We need the cover for the back of a prosthetic left hand. It protects a circuit board and forms half the hand's outside. Datum: centre of the forearm's end face; x out of the palm, y toward the fingers, z toward the index.

- Wrist plate: ends at y 30.
- Frame's visible edge: its back face runs from x −1.8 at y 30 to x 5.7 at y 54, then straight on. The palm cover beyond it has its sides at z ±28.5 (y 30), ±36 (y 42), −43.5 and 46 (y 61), then about ±44. On the index side (z over 30) the palm cover ends at the thumb, near y 65, and the frame's edge at y 71.7. From there the frame's wall lies 2 mm inside the skin and reaches x 9.2, for the back cover to close over. A small hood starts at x 9.6 there, from y 96.2 to 105.4.
- Knuckle axes (x, y, z): 1, 116, 35; 1, 117, 12; 3, 102, −11; 3, 90.5, −34. The finger roots are 18 mm across and 18 mm wide.
- Frame posts with 1.6 mm holes, square to the skin, their tops 3.2 mm below (x, y, z): −15.4, 39, 30.4; −13.9, 39, −32.2; −7.5, 71, −43.3; −7.6, 98, 41.8.
- Three 5.4 mm buttons at y 64, z 12, 1 and −10. Their switches reach x −21.5.

It meets knocks and sweat, carries no finger load and comes off for service. Make 20 a year.

Nothing but knocks loads this cover, so it can be a thin skin: 1.7 mm of PA12. Powder printing gives the curved form and its local pads at once, and 20 a year would never repay a mould.

The outside is one smooth body shared with the palm cover, 28 mm behind the datum at its deepest. That clears the switches and leaves the sides flush across the seam. The edge stops 0.1 mm from the frame. From y 72 on the index side it runs on to x 9.5, over the frame's wall. At the wrist the cover starts at y 30.3, which leaves 0.3 mm to the plate: with no gap there, one printed slightly long would bind.

At the fingers the front steps with the knuckles and is cut back round each root, 0.5 mm in radius and 0.7 mm at each side, so the fingers turn freely.

Four 2 mm tapping screws hold it on the frame's posts. The wall is too thin to sink their heads, so each has a pad 3.2 mm deep. The head sinks 1.7 mm and 1.5 mm stays beneath it. The button holes are 6 mm, which leaves 0.3 mm a side. The skin on the index side is closed: a slot there would serve nothing, as a rib of the frame lies right behind it, and would let in sweat.

The part in FreeCAD (millimetres):

```python
"""Back shell."""

import math
import FreeCAD as App
import Part
from FreeCAD import Vector

X, Z = Vector(1, 0, 0), Vector(0, 0, 1)
GAP = 0.3  # a side, between printed faces that move
TAP_CLEAR = 2.3
TAP_HEAD = 4.2
PLATE = (21, 30)
PLATE_GAP = 0.3  # keeps a cover printed slightly long off the wrist plate
PALM_ROWS = ((PLATE[1], -22, 17, -28.5, 28.5, -3, 0, 2.7, 2.9, 2.9, 2.7, 0),
             (42, -26, 24, -36, 36, 0, -2, 3.8, 2.6, 2.9, 3.2, 0),
             (52, -28, 27, -41, 42, 2, -4, 5, 2.45, 3, 3.6, 0.01),
             (61, -28, 28, -43.5, 46, 3, -6, 6, 2.45, 3, 3.8, 0.04),
             (71, -26.5, 26.5, -44, 44, 4, -7, 6, 2.5, 3.1, 4, 0.09),
             (86, -24, 23, -44, 43.5, 4, -7, 6, 2.55, 3.2, 4, 0.2),
             (103, -20, 19, -43.5, 44, 4, -7, 6, 3.1, 3.4, 4, 0.32),
             (113, -14.5, 17, -43.5, 44, 4, -7, 6, 4.5, 4.5, 4, 0.36),
             (124, -10, 16, -43.5, 44, 4, -7, 6, 5, 5, 4, 0.36))
PALM_WALL, SLANT_PIVOT = 1.7, 35
SPINE, SEAM_START, SEAM_BEND, SEAM_GAP = (5.7, 7.3), -1, 54, 0.1  # the frame's edge shows between the covers
CAP_FROM = 72
BAY_WALL = 9.2
BACK_SCREWS = ((39, 124), (96, 115), (39, 240), (88, 247))  # row, angle
COVER_SEAT, COVER_PAD = 1.7, 3.2
BOARD_X, BOARD_T = -15.3, 1.2  # circuit board: its inner face and thickness; places on it are (y, z)
BUTTONS = ((64, 12), (64, 1), (64, -10))
BUTTON_D = 5.4
FINGERS = {"Index": ((1, 116, 35), 42, 43, 34),
           "Middle": ((1, 117, 12), 44, 45.5, 41),
           "Ring": ((3, 102, -11), 40, 41, 41),
           "Little": ((3, 90.5, -34), 35, 36.5, 41)}
FINGER_HALF = 9
ROOT_R = 9
KNUCKLE_WALL = (-13, -10.6)


def blend(rows, at):
    """The row at that place, on smooth curves through the given rows that never overshoot."""
    rates = [[(v - u) / (b[0] - a[0]) for u, v in zip(a, b)] for a, b in zip(rows, rows[1:])]
    slopes = [rates[0], *([2 * p * q / (p + q) if p * q > 0 else 0 for p, q in zip(a, b)] for a, b in zip(rates, rates[1:])), rates[-1]]
    k = sum(at > row[0] for row in rows[1:-1])
    h = rows[k + 1][0] - rows[k][0]
    t = (at - rows[k][0]) / h
    return [(1 + 2 * t) * (1 - t) ** 2 * a + t * (1 - t) ** 2 * h * p + t * t * (3 - 2 * t) * b + t * t * (t - 1) * h * q
            for a, b, p, q in zip(rows[k], rows[k + 1], slopes[k], slopes[k + 1])]


def steps(first, last, count, power=1):
    return [first + (last - first) * (k / count) ** power for k in range(count + 1)]


def polar(r, angle):
    return Vector(r * math.cos(math.radians(angle)), r * math.sin(math.radians(angle)), 0)


def oval(angle, fullness):
    """A point of the unit superellipse: fullness 2 is a circle, 6 nearly a square."""
    p = polar(1, angle)
    return p * (1 / (abs(p.x) ** fullness + abs(p.y) ** fullness) ** (1 / fullness))


def hoop(point, at, *more, count=48):
    """The closed section of a skin at one place along it."""
    curve = Part.BSplineCurve()
    curve.interpolate(Points=[point(at, 180 + 360 * k / count, *more) for k in range(count)],
                      PeriodicFlag=True, Parameters=[float(k) for k in range(count + 1)])
    return Part.Wire([curve.toShape()])


def tangent(point, at, angle):
    """The place on a skin and the direction outward from it."""
    along, across = point(at + 0.1, angle) - point(at - 0.1, angle), point(at, angle + 0.1) - point(at, angle - 0.1)
    return point(at, angle), along.cross(across).normalize()


def palm_point(y, angle, inset=0):
    row, ahead = blend(PALM_ROWS, y), blend(PALM_ROWS, y + 1)
    back, front, low, high = (row[k] + inset * math.hypot(1, ahead[k] - row[k]) * (1 if k % 2 else -1) for k in (1, 2, 3, 4))
    x, z, p = row[5], row[6], oval(angle, row[7 + int(angle % 360 // 90)])
    x, z = x + p.x * (front - x if p.x > 0 else x - back), z + p.y * (high - z if p.y > 0 else z - low)
    return Vector(x, y + row[11] * (z - SLANT_PIVOT), z)


def palm_body(inset=0):
    past = 1 if inset else 0
    hoops = [hoop(palm_point, y, inset) for y in steps(PALM_ROWS[0][0] - past, PALM_ROWS[-1][0] + past, 18)]
    return Part.makeLoft(hoops, True, False, False, 8)


def block(x, y, z):
    """A box between limits; a single number stands for that much to each side."""
    limits = [v if isinstance(v, tuple) else (-v, v) for v in (x, y, z)]
    return Part.makeBox(*(b - a for a, b in limits), Vector(*(a for a, b in limits)))


def rod(d, span, at=Vector(0, 0, 0), way=Z):
    """A cylinder along way, between two distances from at."""
    return Part.makeCylinder(d / 2, max(span) - min(span), at + way * min(span), way)


def prism(points, sweep):
    return Part.Face(Part.makePolygon(points + points[:1])).extrude(sweep)


BACK_SEATS = [tangent(palm_point, *s) for s in BACK_SCREWS]
TACTS = [Vector(BOARD_X - BOARD_T, y, z) for y, z in BUTTONS]
KNUCKLE = {name: Vector(*f[0]) for name, f in FINGERS.items()}


def screw_seats(cover, seats):
    """Sunk seats for tapping screws in a thin cover, each on a pad."""
    cover = cover.fuse([rod(TAP_HEAD + 2.6, (-COVER_PAD, -1), *s) for s in seats])
    cover = cover.cut([rod(TAP_HEAD + 0.2, (-COVER_SEAT, 2), *s) for s in seats])
    return cover.cut([rod(TAP_CLEAR, (-COVER_PAD - 1, 0), *s) for s in seats])


def seam(shift):
    """The line between the covers, seen from the index side."""
    x = sum(SPINE) / 2
    slope = (x - SEAM_START) / (SEAM_BEND - PLATE[1])
    return [(SEAM_START - 2 * slope + shift, PLATE[1] - 2), (x + shift, SEAM_BEND), (x + shift, 130)]


def knuckle_plan(short):
    """All that lies on the wrist's side of the stepped knuckle line."""
    knuckles = [f[0] for f in FINGERS.values()]
    edges = [60, *((a[2] + b[2]) / 2 + (1.5 if a[1] < b[1] else -1.5) for a, b in zip(knuckles, knuckles[1:])), -60]
    points = [(PLATE[1] + PLATE_GAP, 60), *[(k[1] + short, z) for k, high, low in zip(knuckles, edges, edges[1:]) for z in (high, low)],
              (PLATE[1] + PLATE_GAP, -60)]
    return prism([Vector(-40, y, z) for y, z in points], X * 80)


points = [*seam((SPINE[0] - SPINE[1]) / 2 - SEAM_GAP), (-40, 130), (-40, PLATE[1] - 2)]
side = prism([Vector(x, y, -60) for x, y in points], Z * 120)
side = side.fuse(block((0, BAY_WALL + GAP), (CAP_FROM, 130), (30, 60))).removeSplitter()
side = side.common(knuckle_plan(-3))
for at in KNUCKLE.values():
    side = side.cut(rod(2 * ROOT_R + 1, (-FINGER_HALF - 0.7, FINGER_HALF + 0.7), at))
    side = side.cut(block((-0.5, 20), (KNUCKLE_WALL[1], 0), FINGER_HALF + 2).translated(at))

shell = palm_body().common(side)
shell = shell.cut(palm_body(PALM_WALL))
shell = screw_seats(shell, BACK_SEATS)
shell = shell.cut([rod(BUTTON_D + 2 * GAP, (0, 20), at, X * -1) for at in TACTS])

result = shell
Part.show(result)
```
